- The flat core of a small quadcopter: it holds four motors, a stack of boards and a battery slung below.
- From its centre, motors stand 63 mm out at 45, 135, 225 and 315 degrees, each on four M2 screws on a 9 mm circle, with a 4.5 mm relief for the shaft.
- A plastic cap fits each arm's end: bore 17.4 mm, opening toward the centre 11.5 mm wide, two press pegs 2.05 mm across and 2.2 mm long, 13 mm apart across the arm.
- Boards: four M2 screws, 20 x 20 mm.
- Battery strap: 15 x 1.2 mm, down both sides of a pack 32 mm wide.
- Battery leads: tied down at x = -22 by a 2.5 mm cable tie, over a saddle 11 mm wide.
- Landing: 50 N down, 11.5 mm off centre. The caps are held 104 mm out along each arm's line.
- The maker can't work carbon laminate. 5,000 a year.

Off-centre, the landing puts 14.5 N on each of the two nearer arms. With arms 8 mm wide in 2.5 mm sheet, the stress where they leave the waist is 14.5 x 74 / 8.3 = 129 MPa. 7075-T6 yields near 500 MPa, so it stays straight with a wide margin, and 2.5 mm also houses the 2.2 mm pegs.

Everything lies in one plane, so a laser cuts the outline. The holes are drilled, and those for the pegs are reamed to 2 mm for a press fit.

The arms end in 17 mm discs that fit the caps. The waist is 41 mm across, with 12 mm fillets where the arms begin. Slots of 19 x 3 mm, centred 14.5 mm out, pass the strap, and a 21 mm window lightens the middle. The 7 mm of width left on each side sees up to 14.5 x 73.5 / 7.3 = 146 MPa, still far below yield.

At the rear a lug 11 mm wide carries the saddle. Its 3 mm neck takes the cable tie, and ears 1 mm proud on each side stop the tie from sliding off.

The part in CadQuery (millimetres):

```python
"""Frame."""

import math
import cadquery as cq

MOTOR_DIAGONAL = 126
ARM_L = MOTOR_DIAGONAL / 2
ARM_ANGLES = (45, 135, 225, 315)  # front left, rear left, rear right, front right
FRAME_T = 2.5
ARM_W, ARM_END_D = 8, 17
WAIST, WAIST_FILLET, NECK_FILLET = 41, 12, 3
M2_CLEAR_D = 2.2
MOTOR_PCD, SHAFT_RELIEF_D = 9, 4.5  # the 9 mm M2 pattern of 1404 motors
STACK_PITCH = 20  # the 20 x 20 mm M2 board pattern
STRAP_SLOT_L, STRAP_SLOT_W, STRAP_SLOT_Y = 19, 3, 14.5  # one in each side, so that the strap goes either way
FRAME_WINDOW_D = 21
PEG_D = 2
PEG_PITCH = 13
TIE_W = 2.5
SADDLE_W = 11
LUG_END_X, LUG_EAR, LUG_NECK_L = -25.5, 1, 3  # its ears keep the tie on


def polar(radius, angle):
    return cq.Vector(radius * math.cos(math.radians(angle)), radius * math.sin(math.radians(angle)))


MOTORS = [polar(ARM_L, angle) for angle in ARM_ANGLES]
MOTOR_HOLES = [motor + polar(MOTOR_PCD / 2, angle) for motor in MOTORS for angle in (0, 90, 180, 270)]
PEG_HOLES = [polar(ARM_L, angle) + polar(side * PEG_PITCH / 2, angle + 90) for angle in ARM_ANGLES for side in (1, -1)]


def axis_distance(edge):
    center = edge.Center()
    return math.hypot(center.x, center.y)


def frame_blank():
    blank = cq.Workplane("XY").rect(WAIST, WAIST).extrude(FRAME_T)
    for angle in ARM_ANGLES[:2]:  # each bar makes two opposite arms
        bar = cq.Workplane("XY").transformed(rotate=(0, 0, angle)).rect(MOTOR_DIAGONAL, ARM_W).extrude(FRAME_T)
        blank = blank.union(bar)
    blank = blank.edges("|Z").filter(lambda e: axis_distance(e) < ARM_L / 2).fillet(WAIST_FILLET)

    arm_ends = cq.Workplane("XY").pushPoints(MOTORS).circle(ARM_END_D / 2).extrude(FRAME_T)
    blank = (
        blank.union(arm_ends)
        .edges("|Z")
        .filter(lambda e: ARM_L - ARM_END_D / 2 < axis_distance(e) < ARM_L - ARM_W / 2)
        .fillet(NECK_FILLET)
    )

    ear_l = -LUG_END_X - WAIST / 2 - LUG_NECK_L
    neck = cq.Workplane("XY").moveTo(LUG_END_X / 2, 0).rect(-LUG_END_X, SADDLE_W).extrude(FRAME_T)
    ears = cq.Workplane("XY").moveTo(LUG_END_X + ear_l / 2, 0).rect(ear_l, SADDLE_W + 2 * LUG_EAR).extrude(FRAME_T)
    return (
        blank.union(neck)
        .union(ears)
        .edges("|Z")
        .filter(lambda e: e.Center().x < 0 and abs(e.Center().y) < SADDLE_W / 2 + 2 * LUG_EAR)
        .fillet((LUG_NECK_L - TIE_W) / 2)
    )


result = (
    frame_blank()
    .faces(">Z")
    .workplane(origin=(0, 0, 0))
    .hole(FRAME_WINDOW_D)
    .polarArray(STRAP_SLOT_Y, 0, 360, 4)
    .slot2D(STRAP_SLOT_L, STRAP_SLOT_W, 90)
    .cutThruAll()
    .rarray(STACK_PITCH, STACK_PITCH, 2, 2)
    .hole(M2_CLEAR_D)
    .pushPoints(PEG_HOLES)
    .hole(PEG_D)
    .pushPoints(MOTORS)
    .hole(SHAFT_RELIEF_D)
    .pushPoints(MOTOR_HOLES)
    .hole(M2_CLEAR_D)
)
```
